On each axis of a small three-axis robot, this piece locks a toothed belt to the slide that it pulls. The belt is HTD 3M, 15 mm wide, its band 1.2 mm thick between the teeth. Its back lies on a flat clamp face with two M3 threads 8 mm apart, 4.1 mm above the belt's upper edge. Measured from that same edge, the slide's underside is 8.3 mm up and the bed 21.7 mm down. The belt's return run leaves about 18 mm clear in front of the clamp face. The motor can pull with 173 N either way, with no slip or play allowed, and the belt is changed in the field. With three axes a machine, that makes 900 a year.

Friction alone would creep, so the jaw grips by shape: six grooves at 3 mm pitch, 1.7 mm wide and 1.25 mm deep. At 173 N each tooth carries 29 N. The lands between the grooves stand 1.1 mm from the clamp's face, 0.1 mm less than the band, so the belt is squeezed as well.

Above the belt the jaw steps forward and touches the clamp directly. The two M3 screws then pull metal on metal, and the squeeze doesn't depend on how hard somebody tightens them. They pass above the belt and don't pierce it.

I mill it from 6061-T6, toothed side first, 18 mm long and 24.5 mm high. It ends 0.5 mm under the slide and 6.4 mm from the clamp's face, well clear of the return run. It has plain clearance holes and no threads, so it can be anodised without masking.

The part in CadQuery (millimetres):

```python
"""Belt jaw."""

import cadquery as cq

SLIDE_UNDER = 30
TOOTH_PITCH = 3
TOOTH_DEPTH = 1.25
PULLEY_R = 9.17
BELT_BACK = 10.4
JAW_SCREWS = (-4, 4)
JAW_SCREW_Z = 25.8
JAW_TEETH = 6
JAW_LAND = PULLEY_R + 0.13
CLEAR = {3: 3.4, 4: 4.5, 5: 5.5, 8: 9}


def make_belt_jaw():
    """Screwed to the clamp on the bench; the two are pressed down over the belt, 0.1 tight, and take six of its teeth without play.
    z counts from the bed toward the slide, with the belt's upper edge at 21.7; y counts from midway between the belt's two runs, with the clamp's face at 10.4."""
    length = JAW_TEETH * TOOTH_PITCH
    top = SLIDE_UNDER - 0.5
    jaw = (
        cq.Workplane("YZ")
        .polyline([(4, 5), (JAW_LAND, 5), (JAW_LAND, 23.2), (BELT_BACK, 23.2), (BELT_BACK, top), (4, top)])
        .close()
        .extrude(length / 2, both=True)
    )
    teeth = (
        cq.Workplane("XZ", origin=(0, JAW_LAND, 23 / 2))
        .rarray(TOOTH_PITCH, 1, JAW_TEETH, 1)
        .rect(1.7, 23)
        .extrude(TOOTH_DEPTH)
        .edges("|Y")
        .fillet(0.8)
    )
    return (
        jaw.cut(teeth)
        .faces(">Y")
        .workplane(origin=(0, BELT_BACK, JAW_SCREW_Z))
        .pushPoints([(x, 0) for x in JAW_SCREWS])
        .hole(CLEAR[3])
    )


result = make_belt_jaw()
```
